Eight hinged flaps seal the gap between a pool cleaner and the floor so that suction stays under it. Each hangs from a bracket. Datum: the hinge axis, 17.7 mm above the floor.

- Hinge pin: 4.4 mm diameter, bare over a 24.6 mm wide window that reaches 5 mm above it.
- On the pin, 3 mm off centre, is a collar 1.8 mm wide and 6.6 mm in diameter; it can serve to prevent fitting back to front. A post 1.8 mm square joins it to the plate at the window's top, and the flap must clear this too as it lifts.
- Beside the window the bracket's plate, 1.8 mm thick, runs 5.3 mm below the pin.
- Flaps stand side by side at 50 mm pitch.
- Must ride over 10 mm steps, lift at least 90° for stones, and droop no more than 20° when off the floor.
- Push from a step up to 16 N. Constant rubbing on tile and grit.
- Owners replace them by hand.
- 160,000 a year.

The flap is a small ski. Its 2.4 mm blade runs down from the hinge at 48°, touches the floor on a 10 mm radius and curls up on a 33 mm one. The tip's top is 15 mm above the floor and its underside about 12 mm, so a 10 mm step slides under. At 49.4 mm wide it leaves 0.6 mm to its neighbour.

Acetal is slippery, wears slowly on tile and is springy enough for a snap hinge. One moulding does it.

The eye has a 5 mm bore and opens upward, away from the push of a step, and is thickest under the pin. Only two jaws, each 4.5 mm wide, close over the pin. Their mouth is 3.7 mm, so each lip gives 0.35 mm as the 4.4 mm pin snaps in, and a thumb can do it. Between them the eye is an open saddle.

A slot 3 mm off centre takes the collar, so the flap fits one way only. The blade's root is set to meet the bracket's plate after 15° of droop, which keeps it from tucking under. The bore leaves 0.3 mm of play all round the pin, and the root bears only about 4.4 mm below the pin's axis, so the flap droops some 4° more: about 19°, within the 20° allowed. A root set for 18° would let it droop about 21°.

The model, in CadQuery:

```python
"""Flap. As it lies on the floor, with its hinge on the x axis and its blade toward -y. Its eye opens upward, away from the thrust of a step and of the stop."""

import math
import cadquery as cq

AXLE = 100
FLAP_WIDTH = 49.4
RAIL_Z = -55
CLIP_BORE = 5
SAG = 0.1
LINK = 27
LINK_WALL = 1.8
CLIP_WIDTH, CLIP_JAW, CLIP_MOUTH, CLIP_KEY_X = 24, 4.5, 3.7, 3  # the key lets a flap go on one way only
BLADE_WALL, BLADE_SLOPE, DROOP = 2.4, 48, 15  # the blades lie on the floor; off it they droop to a stop, and can't tuck under; the hinge's play adds some 4 degrees
BLADE_CURL = [(10, 15), (33, 53)]  # radius of each arc, and the slope at which it ends: a ski, whose tip stands 15 above the floor


def across(x0):
    """A (y, z) workplane at x0, to extrude toward +x."""
    return cq.Workplane("YZ", origin=(x0, 0, 0))


def beside(point, heading, distance):
    """The (y, z) point at a distance to the left of a heading."""
    angle = math.radians(heading)
    return point[0] - distance * math.sin(angle), point[1] + distance * math.cos(angle)


def blade_line():
    """The blade's middle line in (y, z): straight down from the hinge, then curled up off the floor.

    Given as points with their headings: the ends of the straight, then the middle and end of each arc."""
    hinge_height, slope = AXLE + RAIL_Z - LINK - 3 * SAG, math.radians(BLADE_SLOPE)
    straight = (hinge_height - BLADE_WALL / 2 - 0.05 - BLADE_CURL[0][0] * (1 - math.cos(slope))) / math.sin(slope)
    heading = 180 + BLADE_SLOPE
    last = (-straight * math.cos(slope), -straight * math.sin(slope))
    line = [((0, 0), heading), (last, heading)]
    for radius, end in BLADE_CURL:
        center = beside(last, heading, -radius)
        for turned in ((heading + 180 - end) / 2, 180 - end):
            line.append((beside(center, turned, radius), turned))
        last, heading = line[-1]
    return line


FLAP_EYE_R, FLAP_EYE_Z = 4.4, -0.4  # the eye is thickest under the pin, where it is loaded
droop = math.radians(DROOP)
FLAP_ROOT = [  # the face that meets the bracket's tail
    (
        -LINK_WALL / 2 * math.cos(droop) - down * math.sin(droop),
        LINK_WALL / 2 * math.sin(droop) - down * math.cos(droop),
    )
    for down in (2.9, 8)
]

half, mouth, line = CLIP_WIDTH / 2, CLIP_MOUTH / 2, blade_line()
a = [beside(point, heading, BLADE_WALL / 2) for point, heading in line]
b = [beside(point, heading, -BLADE_WALL / 2) for point, heading in line]

blade = (
    across(-FLAP_WIDTH / 2)
    .moveTo(*a[0])
    .lineTo(*a[1])
    .threePointArc(a[2], a[3])
    .threePointArc(a[4], a[5])
    .lineTo(*b[5])
    .threePointArc(b[4], b[3])
    .threePointArc(b[2], b[1])
    .lineTo(*b[0])
    .close()
    .extrude(FLAP_WIDTH)
)
tip = across(-FLAP_WIDTH / 2).moveTo(*line[-1][0]).circle(BLADE_WALL / 2 + 0.2).extrude(FLAP_WIDTH)
hinge_room = across(-FLAP_WIDTH / 2).circle(math.hypot(*FLAP_ROOT[0])).extrude(FLAP_WIDTH)
tail_room = across(-FLAP_WIDTH / 2).polyline([(0, 0), *FLAP_ROOT, (3, -8), (3, 0)]).close().extrude(FLAP_WIDTH)

eye_foot = -3.6
eye = (
    across(-half)
    .moveTo(-FLAP_EYE_R, FLAP_EYE_Z)
    .lineTo(-FLAP_EYE_R, eye_foot)
    .lineTo(-math.sqrt(FLAP_EYE_R**2 - (eye_foot - FLAP_EYE_Z) ** 2), eye_foot)
    .threePointArc((FLAP_EYE_R, FLAP_EYE_Z), (-FLAP_EYE_R, FLAP_EYE_Z))
    .close()
    .extrude(CLIP_WIDTH)
)
bore = across(-half).circle(CLIP_BORE / 2).extrude(CLIP_WIDTH)

# Only a narrow jaw at each end has lips; between them the eye is an open saddle.
lips = (
    across(-half)
    .polyline([(-mouth + 0.03, 0), (-mouth, 2), (-mouth - 0.9, 5), (mouth + 0.9, 5), (mouth, 2), (mouth - 0.03, 0)])
    .close()
    .extrude(CLIP_WIDTH)
)
saddle = cq.Workplane(origin=(CLIP_JAW - half, -6, 0)).box(CLIP_WIDTH - 2 * CLIP_JAW, 12, 6, centered=False)
key = cq.Workplane(origin=(CLIP_KEY_X - 1.2, -FLAP_EYE_R - 0.2, -10)).box(2.4, FLAP_EYE_R + 6.2, 16, centered=False)

result = (
    blade.union(tip)
    .cut(hinge_room)
    .cut(tail_room)
    .union(eye)
    .cut(bore)
    .cut(lips)
    .cut(saddle)
    .cut(key)
)
```
